- Shuts a small vacuum valve by pressing an O-ring on a flat seat. Three valves per furnace, 120 a year.
- Seat: a flat ring round a 38 mm hole, at the bottom of a barrel of 56 mm bore. Gas passes between disc and barrel when the valve is open.
- Seal: FKM O-ring, 38 mm bore, 3.5 mm cord. It must leave the seat with the disc every time.
- Stem: its head is 11.94 mm across and 4 mm high, on a 7 mm neck. A spiral retaining ring, 12 mm × 0.4 mm, keeps it in the disc. In one of the valves the stem turns as it moves; the disc must not turn on its seat.
- Travel: 12 mm.
- Forces: in the other two valves a spring shuts it with 360 N. Air may hold it shut with 1,420 mm² × 0.101 MPa = 143 N, which the stem must overcome.

Two things decide this disc: the seal must stay in it, and the stem must turn freely in it.

The O-ring lies in a dovetail groove, 2.55 mm deep, whose mouth is 3.06 mm wide. The 3.5 mm cord can't fall out, and it is slightly stretched on the groove's inner wall. A cutter wide enough for the groove's floor can't pass that mouth, so it goes in by a 6.1 mm hole. The cord stands 0.95 mm proud. When metal meets metal it is squeezed by 27%, however hard the stem pushes.

The disc is 50.5 mm across. That leaves 1 mm of metal outside the groove's floor, and 2.75 mm all round for the gas.

A 20 mm boss holds the stem's head in a 12.1 mm pocket with 0.2 mm of end play, half of it the retaining ring's own play in its groove. The retaining ring's groove is 0.2 mm deep. Pulling with 143 N loads its 7.7 mm² edge by 19 MPa.

It is turned from 304 bar, which suits vacuum without a coating.

CAD program (build123d, mm):

```python
"""Line disc."""

import math
from types import SimpleNamespace as Sizes
from build123d import *

KF40 = Sizes(d=55, recess=41.2, tube=42, bore=38, leg=65, oring=42)
STEM_CLIP = (12.5, 10.2, 0.4)
LINE_VALVE = Sizes(kf=KF40, barrel=60, bore=56, seat=-26, top=32, square=62, holes=50, disc=50.5, disc_ring=38, plug_ring=51, plug=18, stroke=12, plate=9, neck=32, bonnet=62, thread=10, pitch=1.5, knob=60, knob_z=66, knob_h=28)
SPINDLE_D = 12
POPPET_T = 6
POPPET_BOSS = 8
SMALL_CORD = 3.5
STEM_HEAD = 4
Z = Vector(0, 0, 1)
CUT = Mode.SUBTRACT


def outline(points, plane=Plane.XY):
    """A closed outline; a third number rounds that corner."""
    if sum(a[0] * b[1] - b[0] * a[1] for a, b in zip(points, points[1:] + points[:1])) < 0:
        points = points[::-1]
    with BuildSketch(plane) as sketch:
        Polygon(*[p[:2] for p in points], align=None)
        for u, v, radius in (p for p in points if len(p) > 2):
            fillet(sketch.vertices().sort_by_distance((u, v, 0))[0], radius)
    return sketch.sketch


def turned(profile):
    """The half section (r, z) of a round piece."""
    return outline(profile, Plane.XZ)


def both_sides(half):
    """A line that is symmetric about u = 0, from its second half."""
    return [(-p[0], *p[1:]) for p in half[::-1]] + half


def rod(at, way, d, length, mode=Mode.ADD):
    with Locations(Plane(origin=at, z_dir=way)):
        Cylinder(d / 2, length, align=(Align.CENTER, Align.CENTER, Align.MIN), mode=mode)


def steps(*rows):
    """A stepped outline (r, z) from rows of diameter, from, to."""
    return [point for d, z0, z1 in rows for point in ((d / 2, z0), (d / 2, z1))]


def cut_dovetail(groove):
    """A ring dovetail in the face z = 0, and the hole by which its cutter goes in."""
    lip = groove.floor / 2 - groove.deep / math.tan(math.radians(groove.angle))
    revolve(turned([(groove.r + u, z) for u, z in both_sides([(lip, 0), (groove.floor / 2, groove.deep)])]), Axis.Z, mode=CUT)
    rod((groove.r, 0, 0), Z, groove.entry, groove.deep, CUT)


def disc_dovetail(v):
    """The seal is stretched on its inner wall, behind a mouth narrower than the cord, and so leaves the seat with the disc."""
    return Sizes(r=(v.disc_ring + SMALL_CORD + 1) / 2, floor=6, deep=2.55, angle=60, entry=6.1)


v = LINE_VALVE

top, head = POPPET_T + POPPET_BOSS, POPPET_T + STEM_HEAD + 0.1
groove = head + STEM_CLIP[2] + 0.1
with BuildPart() as disc:
    pocket = steps((SPINDLE_D + 0.1, top, groove), (STEM_CLIP[0], groove, head), (SPINDLE_D + 0.1, head, POPPET_T))
    revolve(turned([(0, 0), *steps((v.disc, 0, POPPET_T), (20, POPPET_T, top)), *pocket, (0, POPPET_T)]), Axis.Z)
    cut_dovetail(disc_dovetail(v))

result = disc.part
```
